Along the top rear edge of a wafer sorter's frame, a rail spans 1,496 mm between two 40 mm square corner posts and carries half of a fan and filter unit of about 26 kg. From mid-span, M4 screws enter it from above for the hood at 0 and ±660 mm, on the middle line; from the front for the filter's tub at ±680 mm, 20 mm below the top, and for the filter's clamp at 0 and ±440 mm, 28 mm below it; and from the rear for two panels at ±100 and ±680 mm, 20 mm below it. A 40 mm wide upright meets its underside at mid-span, and a person may push on it with 250 N; the machine runs in a cleanroom, and 40 are made a year.

Hood, filter tub, clamp and rear panels all meet at this rail, on three of its sides. A square tube gives each a flat face, and 40 mm matches the posts. I use 40 × 40 × 3 mm S235, sawn to 1,496 mm and welded between them.

The upright at mid-span helps, but the rail does not depend on it. A push of 250 N there gives 250 N × 1,496 mm / 4 = 94 N m, about 19 MPa, and bends the rail by 0.9 mm. Half the fan unit, 128 N spread along the length, adds 24 N m in the other direction, or 5 MPa.

Twelve M4 holes are tapped in the walls: three above, five in front and four behind. Each has four turns in 3 mm of steel. They are drilled once the frame is welded, so that distortion does not shift them, and the frame is then powder coated.

The model, in FreeCAD:

```python
"""Rear top rail, drawn where it lies in the machine: y = 0 is its mid-span, z = 0 the floor, and x = 0 the face of the load ports' doors, ahead of it."""

import FreeCAD as App
import Part
from FreeCAD import Vector

TUBE, TUBE_WALL, TUBE_CORNER = 40, 3, 4.5
END = 788  # the frame's end faces
LONG_Y = (-END + TUBE, END - TUBE)
REAR_X = (-658, -618)
TOP_Z = (1625, 1665)
SHEET = 1.5
HOOD_SHEET = 2
CLAMP_SHEET = 3


def mid(span):
    return (span[0] + span[1]) / 2


def size(span):
    return span[1] - span[0]


def about(middle, length):
    return middle - length / 2, middle + length / 2


def grown(span, by):
    return span[0] - by, span[1] + by


def row(middle, pitch, count):
    return [middle + pitch * (k - (count - 1) / 2) for k in range(count)]


def bar(xs, ys, zs, corner):
    """A bar along Y with round corners."""
    box = Part.makeBox(size(xs), size(ys), size(zs), Vector(xs[0], ys[0], zs[0]))
    return box.makeFillet(corner, [e for e in box.Edges if e.BoundBox.YLength > size(ys) / 2])


def tap(d, length, grip, seats, into, past=3):
    """Tapped holes through a wall, from seats on its outer face. grip: what the screws pass before their thread."""
    return [Part.makeCylinder(d / 2, length - grip + past, seat, into) for seat in seats]


REAR_PANEL_SEATS = [Vector(REAR_X[0], y, mid(TOP_Z)) for y in (-680, -100, 100, 680)]
HOOD_SEATS = [Vector(mid(REAR_X), y, TOP_Z[1]) for y in row(0, 660, 3)]
TUB_SEATS = [Vector(REAR_X[1], y, mid(TOP_Z)) for y in about(0, 1360)]
FILTER_CLAMP_SEATS = [Vector(REAR_X[1], y, TOP_Z[0] + 12) for y in row(0, 440, 3)]

outer = bar(REAR_X, LONG_Y, TOP_Z, TUBE_CORNER)
inner = bar(grown(REAR_X, -TUBE_WALL), LONG_Y, grown(TOP_Z, -TUBE_WALL), TUBE_CORNER - TUBE_WALL)
tube = outer.cut(inner)

holes = [
    *tap(4, 8, SHEET, REAR_PANEL_SEATS, Vector(1, 0, 0)),
    *tap(4, 8, HOOD_SHEET, HOOD_SEATS, Vector(0, 0, -1)),
    *tap(4, 8, SHEET, TUB_SEATS, Vector(-1, 0, 0)),
    *tap(4, 10, SHEET + CLAMP_SHEET, FILTER_CLAMP_SEATS, Vector(-1, 0, 0)),
]

result = tube.cut(holes)
Part.show(result)
```
